Two 9 V blocks ride side by side above the motors of a small robot, and need a holder that keeps them still through sudden starts. Dimensions are in mm: x from the wheel axle, y from the centre line, z from the tops of the posts on which the holder rests.

- Batteries: 6LR61, lying flat, up to 26.5 wide, 17.5 thick and 46.4 long without terminals, 46 g each. They start at x 13 and are centred on y ±16.25, undersides at z 1.6.
- Terminals face the rear. Their snaps cover z 3.9 to 16.9 and must lift out with the batteries.
- Posts: (20.7,0) and (42,0), for 2.9 x 13 screws, and a plain rest at (58.5,0).
- The motors' tails rise to z 0.3 around x 43 to 54, y ±15.5 to ±30.5.
- Four motor wires come up at x 49 to 54, y ±2.
- Side walls stand at y ±31.5.
- Ahead, two tubes for the lid's screws, 9.2 across, stand at (65.5, ±22.5) and rise to z 12.4.
- The lid presses the batteries down. One a year, indoors.

Since the lid holds the batteries down, the tray only has to stop them sliding. Two pockets, 47.0 x 27.1, give each block 0.3 of play all round, with walls up to z 6.6. At the terminal end the wall drops to 2.8, so the snaps pass over it and each battery lifts straight out with its lead on.

The floor is 1.6 thick, which puts the batteries at their height. The motors' tails come up slightly past its underside, so I cut a notch of 17 long through the floor and outer wall on each side. The batteries still rest on the floor ahead of and behind it.

Between the pockets a spine 5.4 wide takes both screws, and their 13 mm length leaves 6.4 in the posts. A slot of 11 x 8 near its front lets the motor wires through.

The front wall is only 0.9 thick, so that it ends at x 60.6 and clears the tubes for the lid's screws by 0.3. At 1.2 thick it would end at x 60.9, just where the tubes begin, with nothing left for printing error.

It prints flat on its underside in PETG, with no supports.

The part in CadQuery (millimetres):

```python
"""Battery tray. Two pockets for 6LR61 blocks, above the motors; the motors' wires run along its spine."""

import cadquery as cq

CELL_L = 46.4
CELL_W = 26.5
CELL_X = 13
CELL_Y = 16.25
CELL_PLAY = 0.6
TRAY_FLOOR = 1.6
TRAY_H = 6.6
TRAY_LIP = 1.2
TRAY_SCREWS = [(20.7, 0), (42, 0)]
UP = (True, True, False)

half, end = CELL_Y + CELL_W / 2, CELL_X + CELL_L

# The front wall is 0.9 thick, to clear the tubes for the lid's screws
tray = (
    cq.Workplane("XY", origin=(CELL_X - 1.7, -half - 1.35, 0))
    .box(end + 1.2 - (CELL_X - 1.7), 2 * (half + 1.35), TRAY_H, centered=False)
)
pockets = (
    cq.Workplane("XY", origin=(0, 0, TRAY_FLOOR))
    .pushPoints([(CELL_X + CELL_L / 2, side * CELL_Y) for side in (-1, 1)])
    .box(CELL_L + CELL_PLAY, CELL_W + CELL_PLAY, TRAY_H, centered=UP)
)
# Low at the terminal end, so that the snaps pass over it
terminals = (
    cq.Workplane("XY", origin=(0, 0, TRAY_FLOOR + TRAY_LIP))
    .pushPoints([(CELL_X - 1, side * CELL_Y) for side in (-1, 1)])
    .box(2, CELL_W + CELL_PLAY, TRAY_H, centered=UP)
)
# Notches for the motors' tails, and a slot for their leads
notches = (
    cq.Workplane("XY")
    .pushPoints([(47.5, half), (47.5, -half)])
    .rect(17, 30)
    .extrude(TRAY_H)
    .edges("|Z")
    .fillet(2)
)
slot = cq.Workplane("XY").center(52, 0).rect(11, 8).extrude(TRAY_H).edges("|Z").fillet(2)
screws = cq.Workplane("XY").pushPoints(TRAY_SCREWS).circle(1.6).extrude(TRAY_H)

result = tray.cut(pockets).cut(terminals).cut(notches).cut(slot).cut(screws)
```
